A quadcopter's battery lies on this plate, which also ties the feet of the four arm posts together. Datum: hub axis, nose toward -y; mm.
- Posts end at one level, 34 above ground. On each diagonal: M2.5 screws 54 out and ±10.7 across, 2.2 pegs 1.4 long at 51.4 and ±8.3.
- A shell is clamped below. Its rim reaches 58 along the diagonals and curves in to 46.7 at the flanks, 43.2 at the nose.
- Shell ribs pass up through the plate at x ±(12 to 24.1), y -40.5 to -38.1; x ±(22.3 to 24.1), y -40.5 to -30 and 29 to 39. Two more end inside it, at x ±(6.2 to 8), y 36 to 42. The plate backs them all.
- Battery 300 g, strapped round the plate at x ±23.2, y 10; strap 20 x 1.2.
- Leads with plugs up to 8 wide pass 45.5 out on the diagonals.
- A radio below sheds 2.5 W.
- 2,000 a year; cost matters.

Everything here is flat, so I want a sheet that needs no tool of its own. Bare FR4 laminate, 1.6 mm thick, is stiff, does not conduct, and can be drilled and routed to outline, with all its openings, in one set-up. It is also thicker than the 1.4 mm pegs, so these do not come through.

The edge follows the shell's rim, so the two clamp flush. Peg holes are drilled, not routed, to 2.25 mm for a close fit, because they locate the posts. Screw holes are 2.8 mm and only clear the screws.

The rib slots fit closely across each rib, so that the plate can back it. They are longer at the ends, because a router leaves round corners. The strap gets slots of 24 x 2.6 mm, and the plugs get 9 mm holes. Two slots of 36 x 9 mm at x ±36, outside the battery, let the radio's warm air rise.

The model, in FreeCAD:

```python
"""Floor plate. z = 0 is its underside, 32.4 above ground; the posts stand on its top."""

import math
import FreeCAD as App
import Part
from FreeCAD import Vector

ARM_ANGLES = (225, 45, 315, 135)  # rotors 1 to 4: front right, rear left, front left, rear right
FLOOR_T = 1.6
POST_BOLT = (54, 10.7)
M25_CLEAR = 2.8
PEG = (51.4, 8.3)
PEG_D = 2.2
BELLY_RIM = (57.3, 15, 46.7, 0.8)  # an end along and across its arm, the hollow flank's middle, the end's bulge
BELLY_ROUND = 7
NOSE_RELIEF = 3.5  # the front flank stands back, so that the gimbal can sway
BATTERY, BATTERY_Y = (44, 104, 30), 14
BAY_HALF = BATTERY[0] / 2 + 0.3
BAY_NOSE = BATTERY_Y - BATTERY[1] / 2 - 0.1
STOP_IN = 12
STOP_T = 2.4
RAILS = ((BAY_NOSE - STOP_T, -30), (29, 39))
RAIL_T = 1.8
SLOT_GAP = 0.15
CATCH_HALF = 8
CATCH_KEY = (36, 42)
STRAP_Y = 10
STRAP_T = 1.2
STRAP_SLOT = (24, 2.6)
FLOOR_HOLE_AT, FLOOR_HOLE_D = 45.5, 9  # cable ways at the posts, wide enough for a plug


def polar(radius, angle):
    return radius * math.cos(math.radians(angle)), radius * math.sin(math.radians(angle))


def turned(point, angle):
    """A point of an arm's own frame in the aircraft's."""
    c, s = polar(1, angle)
    return point[0] * c - point[1] * s, point[0] * s + point[1] * c


def pair(point):
    return [(point[0], side * point[1]) for side in (1, -1)]


def at_arms(point):
    return [turned(p, angle) for angle in ARM_ANGLES for p in pair(point)]


def drill(diameter, at):
    return Part.makeCylinder(diameter / 2, FLOOR_T + 2, Vector(at[0], at[1], -1))


def oblong(width, height, radius, at):
    """A cutter with round upright edges, centred on a point."""
    corner = Vector(at[0] - width / 2, at[1] - height / 2, -1)
    box = Part.makeBox(width, height, FLOOR_T + 2, corner)
    upright = [e for e in box.Edges if e.BoundBox.ZLength > FLOOR_T]
    return box.makeFillet(radius, upright)


def slot(length, width, at):
    """A cutter with half-round ends, its length along y."""
    r = width / 2
    y = length / 2 - r
    a, b, c, d = Vector(r, -y), Vector(r, y), Vector(-r, y), Vector(-r, -y)
    outline = Part.Wire([
        Part.LineSegment(a, b).toShape(),
        Part.Arc(b, Vector(0, y + r), c).toShape(),
        Part.LineSegment(c, d).toShape(),
        Part.Arc(d, Vector(0, -y - r), a).toShape(),
    ])
    cutter = Part.Face(outline).extrude(Vector(0, 0, FLOOR_T + 2))
    return cutter.translated(Vector(at[0], at[1], -1))


def corner_round(along, half, waist, bulge, radius):
    """Three points of the round from an end to its flank, in the arm's own frame."""
    end_r = (half**2 + bulge**2) / (2 * bulge)
    end_centre = Vector(along + bulge - end_r, 0)
    x, y = turned((along, half), -45)
    flank_r = (y**2 + (x - waist)**2) / (2 * (x - waist))
    flank_centre = Vector(*polar(waist + flank_r, 45))
    # The round lies inside the end's circle and outside the flank's
    from_end, from_flank = end_r - radius, flank_r + radius
    axis = flank_centre - end_centre
    distance = axis.Length
    axis.normalize()
    t = (from_end**2 - from_flank**2 + distance**2) / (2 * distance)
    h = math.sqrt(from_end**2 - t**2)
    centre = end_centre + axis * t + Vector(axis.y, -axis.x) * h
    start = end_centre + (centre - end_centre) * (end_r / from_end)
    finish = flank_centre + (centre - flank_centre) * (flank_r / from_flank)
    outward = (start - centre) + (finish - centre)
    outward.normalize()
    middle = centre + outward * radius
    return [(p.x, p.y) for p in (start, middle, finish)]


def hub_plan(along, half, waist, bulge, radius, relief=0):
    """Four ends, one to each arm, with hollow flanks between them; the front one is deeper by the relief."""
    points = []
    for angle in sorted(ARM_ANGLES):
        middle = waist - (relief if angle == ARM_ANGLES[0] else 0)
        corner = corner_round(along, half, middle, bulge, radius)
        points.append(polar(along + bulge, angle))
        points += [turned(p, angle) for p in corner]
        points.append(polar(middle, angle + 45))
        points += [turned((p[0], -p[1]), angle + 90) for p in reversed(corner)]
    points = [Vector(*p) for p in points + points[:2]]
    # Each arc starts where the last one ends
    arcs = [Part.Arc(*points[i:i + 3]).toShape() for i in range(1, len(points) - 2, 2)]
    return Part.Face(Part.Wire(arcs))


def both_sides(x, y):
    """Two boxes, (width, length, middle), from limits on the aircraft's left."""
    return [(x[1] - x[0], y[1] - y[0], (side * sum(x) / 2, sum(y) / 2)) for side in (1, -1)]


STOPS = both_sides((STOP_IN, BAY_HALF + RAIL_T), (BAY_NOSE - STOP_T, BAY_NOSE))
SIDE_RAILS = [box for y in RAILS for box in both_sides((BAY_HALF, BAY_HALF + RAIL_T), y)]
CATCH_KEYS = both_sides((CATCH_HALF - RAIL_T, CATCH_HALF), CATCH_KEY)
STRAP_X = BATTERY[0] / 2 + STRAP_T


def floor_cutters():
    cutters = [drill(M25_CLEAR, p) for p in at_arms(POST_BOLT)]
    cutters += [drill(PEG_D + 0.05, p) for p in at_arms(PEG)]
    cutters += [drill(FLOOR_HOLE_D, polar(FLOOR_HOLE_AT, angle)) for angle in ARM_ANGLES]
    cutters += [slot(*STRAP_SLOT, (x, STRAP_Y)) for x in (STRAP_X, -STRAP_X)]
    # The radio's warm air rises through these
    cutters += [slot(36, 9, (x, 0)) for x in (36, -36)]
    # A slot is longer than its rib, for the router's round corners
    for width, length, place in STOPS + SIDE_RAILS + CATCH_KEYS:
        ends = (4 * SLOT_GAP + 0.2, 2 * SLOT_GAP)[::1 if width > length else -1]
        cutters.append(oblong(width + ends[0], length + ends[1], 0.6, place))
    return cutters


plate = hub_plan(*BELLY_RIM, radius=BELLY_ROUND, relief=NOSE_RELIEF).extrude(Vector(0, 0, FLOOR_T))

result = plate.cut(floor_cutters())
Part.show(result)
```
